- Closes a foamed −80 °C freezer cabinet from below; on its deck, only a strip under the door shows.
- Datum: x from the middle, y from the cabinet's rear plane, z from the underside.
- Side walls: 1,146 mm apart; their front flanges leave 1,106 mm. Front plane y = 785; back sheet's inner side y = 1.8.
- Door frame: bedded in front from z = 22 up. The liner's flange ends at z = 71; keep 28 mm free of steel below it.
- Deck: two ledges, 42 × 770 mm, under the sides; M6 bolts from below at (±548, 120), (±548, 665).
- Tubes up to 10 mm: (−110, 90), (−30, 150).
- Cable holes, 8 mm: (0, 40), (325, 600), (350, 600), (400, 600); in front x = −540 and 390, z = 14.
- Door ramp and switch: screwed on in front, x = 429 and 475, 368 and 412, z = 14 to 15.
- Three hot lines are clipped underneath, each by two 4.2 mm tapping screws: (−354, 531) and (−186, 666); (−374, 294) and (−133, 617); (−60, 646) and (−73, 451).
- Foam enters through this part.
- Racks: 645 kg, carried through the foam.
- 3,000 yearly.

- **Load:** 645 kg is 6.3 kN. The foam passes it to the ledges at about 0.1 MPa (3,160 N / (42 × 770 mm)), so the sheet doesn't have to span the deck by itself.
- **Sheet:** 1 mm galvanised steel, laser cut and folded. Only a strip under the door stays in view, so it goes unpainted.
- **Front flange:** 42 mm high, while the others are 21 mm. The door frame starts at z = 22, and a 21 mm flange would end 1 mm below it. This one backs the frame by 20 mm, leaves 29 mm to the liner's flange, and gives ramp and switch a face to be screwed to.
- **Deck bolts:** 8.7 mm holes take clinched M6 nuts, because foam buries the upper side and no spanner gets there. The nuts are open at the top: a greased M6 × 12 grub screw, flush with the underside, must stand in each during foaming, to keep the thread and the room for the bolt's end free.
- **Foaming:** two 25 mm holes at (±430, 330), plugged afterwards.
- **Tubes:** 14 mm holes leave room to seal round them with putty.
- **Small holes:** pilots for the tapping screws of line clips, ramp and switch.

The model, in CadQuery:

```python
"""Cabinet floor.

The origin lies on the underside, midway along the pan: y = 0 here is 392.9 from the cabinet's rear plane.
The product's z counts from the ground, DECK below the underside.
"""

import cadquery as cq


def grid(xs, ys):
    return [(x, y) for x in xs for y in ys]


W, D, H = 1148, 785, 1981
DECK = 530
SKIN, BACK_T, FLANGE, SILL = 1, 0.8, 21, 42
ROOM_H = 1300
ROOM_Z = 616  # the chamber's floor
ROOM_MID = ROOM_Z + ROOM_H / 2
CONDUIT_Y = 40
FILL_D, FILLS = 25, grid((430, -430), [330])  # the foam is shot in through the floor, and the air leaves at the pans' corners
DOOR_Z0 = 2 * ROOM_MID - H
RAMP_X = 452
SWITCH_X = 390
RAMP_H = 12
CONDENSER = (-320, 750)
CONDENSER_STUBS = [(220, 0), (250, -30), (280, 15)]  # in; the desuperheater's in and out
COMPRESSORS = [(-330, 440), (-330, 180)]
DISCHARGE_STUB = (-125, 25)
EXCHANGER = (20, 150)
EXCHANGER_STUB = (-50, 0)
SEPARATOR = (-70, 310)
SEPARATOR_STUB = (0, 20)  # in
P_CLIP_REACH, P_CLIP_IN = 11.5, 120
TAIL = (-110, 90)


def stub(place, offset):
    """The place of an upright brazing socket, seen from above."""
    return place[0] + offset[0], place[1] + offset[1]


RAMP_Z = DOOR_Z0 - 0.3 - RAMP_H / 2
CABINET_BOLTS = grid((548, -548), (120, D - 120))
CLINCH_HOLE = 8.7
RAMP_SCREWS = [(RAMP_X + x, RAMP_Z) for x in (-23, 23)]
SWITCH_SCREWS = [(SWITCH_X + x, RAMP_Z - 0.5) for x in (-22, 22)]
PILOT_42, PILOT_35 = 3.2, 2.7  # holes for tapping screws 4.2 and 3.5
GROMMET_D, SILL_Z, HARNESS_X = 8, DOOR_Z0 - 7, -540
FLOOR_CABLES = [(0, CONDUIT_Y), *grid((325, 350, 400), [600])]  # to probe, door, door switch and frame heater


def clip_screws(start, end):
    """The screws of two P-clips under the cabinet, near the ends of the line's level run."""
    a, b = cq.Vector(*start), cq.Vector(*end)
    way = (b - a).normalized()
    aside = way.cross(cq.Vector(0, 0, 1)) * P_CLIP_REACH
    return [(p.x, p.y) for p in (a + way * P_CLIP_IN + aside, b - way * P_CLIP_IN + aside)]


COILS = [stub(CONDENSER, p) for p in CONDENSER_STUBS]
DRIER = stub(EXCHANGER, EXCHANGER_STUB)
LINES = {
    "First discharge line": (stub(COMPRESSORS[0], DISCHARGE_STUB), COILS[0]),
    "Second discharge line": (stub(COMPRESSORS[1], DISCHARGE_STUB), COILS[1]),
    "Cooled gas line": (COILS[2], stub(SEPARATOR, SEPARATOR_STUB)),
}
CLIP_SCREWS = [p for start, end in LINES.values() for p in clip_screws(start, end)]


def channel(wide, high, long, t):
    """Sheet bent up at both sides; the inside radius is one thickness."""
    outside = (
        cq.Workplane("XY")
        .box(wide, long, high, centered=(True, True, False))
        .edges("|Y and <Z")
        .fillet(2 * t)
    )
    inside = (
        cq.Workplane("XY", origin=(0, 0, t))
        .box(wide - 2 * t, long, high - t, centered=(True, True, False))
        .edges("|Y and <Z")
        .fillet(t)
    )
    return outside.cut(inside)


def flange(sheet, y, facing, long, high, t):
    """Bends up a flange whose outer face passes through y, with a relief at each end; facing: its way along y."""
    s = facing * t
    relief = cq.Workplane("XY", origin=(0, y, 0)).box(long + 2 * t, 6 * t, 4 * t)
    bend = (
        cq.Workplane("YZ")
        .moveTo(y - 3 * s, 0)
        .lineTo(y - 2 * s, 0)
        .tangentArcPoint((y, 2 * t), relative=False)
        .lineTo(y, high)
        .lineTo(y - s, high)
        .lineTo(y - s, 2 * t)
        .tangentArcPoint((y - 2 * s, t), relative=False)
        .lineTo(y - 3 * s, t)
        .close()
        .extrude(long / 2, both=True)
    )
    return sheet.cut(relief).union(bend)


def cabinet_pan(high):
    """Its front flange lies flush with those of the sides, behind the door frame."""
    l, y = W - 2 * SKIN, (D - BACK_T) / 2
    sheet = channel(l, FLANGE, 2 * y - 4 * SKIN, SKIN)
    sheet = flange(sheet, SKIN - y, -1, l - 16, FLANGE, SKIN)
    return flange(sheet, y, 1, W - 2 * FLANGE - 1, high, SKIN)


def floor_holes(places, d):
    """Cutters through the floor, at x and y of the product."""
    return (
        cq.Workplane("XY", origin=(0, -(D + BACK_T) / 2, 0))
        .pushPoints(places)
        .circle(d / 2)
        .extrude(SKIN)
    )


def sill_holes(places, d):
    """Cutters through the front flange, at x and z of the product."""
    return (
        cq.Workplane("XZ", origin=(0, (D - BACK_T) / 2, -DECK))
        .pushPoints(places)
        .circle(d / 2)
        .extrude(SKIN)
    )


floor = (
    cabinet_pan(SILL)
    .cut(floor_holes(CABINET_BOLTS, CLINCH_HOLE))
    .cut(floor_holes([TAIL, DRIER], 14))  # sealed round the tubes with putty
    .cut(floor_holes(FILLS, FILL_D))
    .cut(floor_holes(CLIP_SCREWS, PILOT_42))
    .cut(sill_holes(RAMP_SCREWS + SWITCH_SCREWS, PILOT_35))
    .cut(floor_holes(FLOOR_CABLES, GROMMET_D))
    .cut(sill_holes([(HARNESS_X, SILL_Z), (SWITCH_X, SILL_Z)], GROMMET_D))
)

result = floor
```
